The underside of a drone's centre wing, 1,140 mm span and 300 mm chord, needs a skin. In mm, y is aft from the leading edge, x from the centre.
- Outside line (y/height): 0/9, 4/4, 15/1.5, 50/0, then flat. It meets the upper skin on a line from 9 high in front to 1.2 at the trailing edge.
- It is bonded to ribs about 35 apart.
- Bolt sleeves come through: 10 across at x ±63, y 78 and 200; 8 across at x ±550, y 18, 90 and 268.
- A 5 mm pin passes at x ±480, y 120.
- Connectors 44 x 16, long side fore and aft, sit at y 165, x ±34 and ±550.
- Wing bending stretches it by up to 0.55% along the span.
- Full sun, 40 °C; 60 a year.

A stretch of 0.55% puts about 13 MPa into ABS, against a yield near 40, so a plastic skin can follow the wing's bending without carrying it. The connector slots are the weak spot: they lie across the pull, and at the 8 mm radius of an open slot's ends the stress would rise 1 + 2√(22/8) = 4.3 times, to about 55 MPa. The sheet then yields there, to a strain of about 3%. ABS stretches 10% or more before it breaks, so one such load doesn't tear it, but many can start a crack. Bonding the connectors in all round eases this, and the slots' ends should be looked at for cracks whenever the wing is off. I use 1 mm sheet, formed over a plug. It is light, and the ribs every 35 mm keep so thin a sheet from rippling.

The seam follows the chord line, from the foremost point of the nose to the trailing edge. The skin therefore never curls back over itself and lifts straight off the plug. Behind y 50 it is flat, which gives the pod and the booms plain faces to seat on.

The edges are trimmed square. The sleeve holes are 10.5 and 8.5 mm, half a millimetre over the sleeves, so that the metal carries the bolts' clamping and the skin isn't pinched. The pin gets 5.5 mm. All are drilled in a jig, and the four connector slots are routed. White paint limits heating in the sun.

CAD program (CadQuery, mm):

```python
"""Lower skin."""

import math
import cadquery as cq

SIDES = (1, -1)  # left, right
SEAM = 0.09
CLEAR = {2: 2.4, 3: 3.4, 4: 4.5, 5: 5.5, 6: 6.6}
WING_HALF, CHORD, WING_SKIN, NOSE_H, TRAIL_T, FLAT_FROM = 570, 300, 1, 9, 2.4, 50
WING_SECTION = [(CHORD, TRAIL_T), (250, 18), (200, 30), (150, 38), (90, 41), (40, 33), (15, 23), (4, 16), (0, NOSE_H), (4, 4), (15, 1.5), (FLAT_FROM, 0)]
INCIDENCE = math.degrees(math.atan((NOSE_H - TRAIL_T / 2) / CHORD))
MAIN_SPAR = (120, 20, 28, 1.4)  # y, height, diameter, wall; the outer panels' 25 and 10 joiners slide in with 0.2 and 0.4 of play
WING_WAY = (165, 18, 34, 22)
LOCK_X = 480
WING_BOLT_X, WING_BOLTS = 63, ((78, 32, 45), (200, 22, 35))  # y, height of the head's seat, length
BOOM_BOLTS = ((18, 17, 30), (90, 37, 50), (268, 7, 20))
DOCK = (44, 16)
DOCK_X = 34
SLEEVES = {6: (10, 14), 5: (8, 12)}
SLEEVE_PLAY = 0.5
BOOM_X = 550


WING_NUTS = [(side * WING_BOLT_X, y) for y, _, _ in WING_BOLTS for side in SIDES]


def wing_line(inset):
    """Points from the top of the trailing edge round the nose to where the underside turns flat."""
    way = cq.Vector(*WING_SECTION[1]) - cq.Vector(*WING_SECTION[0])
    curve = cq.Edge.makeSpline(
        [cq.Vector(*p) for p in WING_SECTION],
        tangents=[way.normalized() + cq.Vector(0, 0.03), cq.Vector(1, 0)],
    )
    # the share of the curve's length at which it comes down to the nose
    nose, end = 0.5, 1.0
    for _ in range(40):
        middle = (nose + end) / 2
        if curve.positionAt(middle).y > NOSE_H:
            nose = middle
        else:
            end = middle
    marks = [nose * (1 - (1 - k / 20) ** 2) for k in range(20)] + [nose + (1 - nose) * (k / 8) ** 1.6 for k in range(9)]
    points = []
    for t in marks:
        p, along = curve.positionAt(t), curve.tangentAt(t)
        points.append((p.x - along.y * inset, p.y + along.x * inset))
    return points


def wing_body(inset=0):
    """The wing's section, inset all round, over the whole span."""
    points = wing_line(inset)
    (x0, y0), (x1, y1) = points[:2]
    section = (
        cq.Workplane("YZ")
        .moveTo(x0, y0)
        .spline(points[1:], tangents=[(x1 - x0, y1 - y0), (1, 0)], includeCurrent=True)
        .lineTo(CHORD + inset, inset)
    )
    if inset:
        section = section.lineTo(x0 + 2 * inset, y0)
    return section.close().extrude(WING_HALF, both=True)


def wing_holes():
    """(x, y, diameter)."""
    bolts = [(x, y, 6) for x, y in WING_NUTS] + [(s * BOOM_X, y, 5) for s in SIDES for y, _, _ in BOOM_BOLTS]
    return [(x, y, SLEEVES[d][0] + SLEEVE_PLAY) for x, y, d in bolts] + [(s * LOCK_X, MAIN_SPAR[0], CLEAR[5]) for s in SIDES]


def wing_skin():
    """The skins part on the chord line."""
    below = (
        cq.Workplane("YZ", origin=(0, 0, NOSE_H - SEAM))
        .transformed(rotate=(0, 0, -INCIDENCE))
        .center(0, -30)
        .rect(2 * CHORD + 20, 60)
        .extrude(WING_HALF + 10, both=True)
    )
    skin = wing_body().cut(wing_body(WING_SKIN)).intersect(below)
    for x, y, d in wing_holes():
        skin = skin.cut(cq.Workplane("XY", origin=(x, y, -3)).circle(d / 2).extrude(8))
    return skin


DOCK_XS = [side * x for x in (DOCK_X, BOOM_X) for side in SIDES]

dock_slots = (
    cq.Workplane("XY")
    .pushPoints([(x, WING_WAY[0]) for x in DOCK_XS])
    .slot2D(DOCK[0], DOCK[1], 90)
    .extrude(2 * WING_SKIN, both=True)
)

result = wing_skin().cut(dock_slots)
```
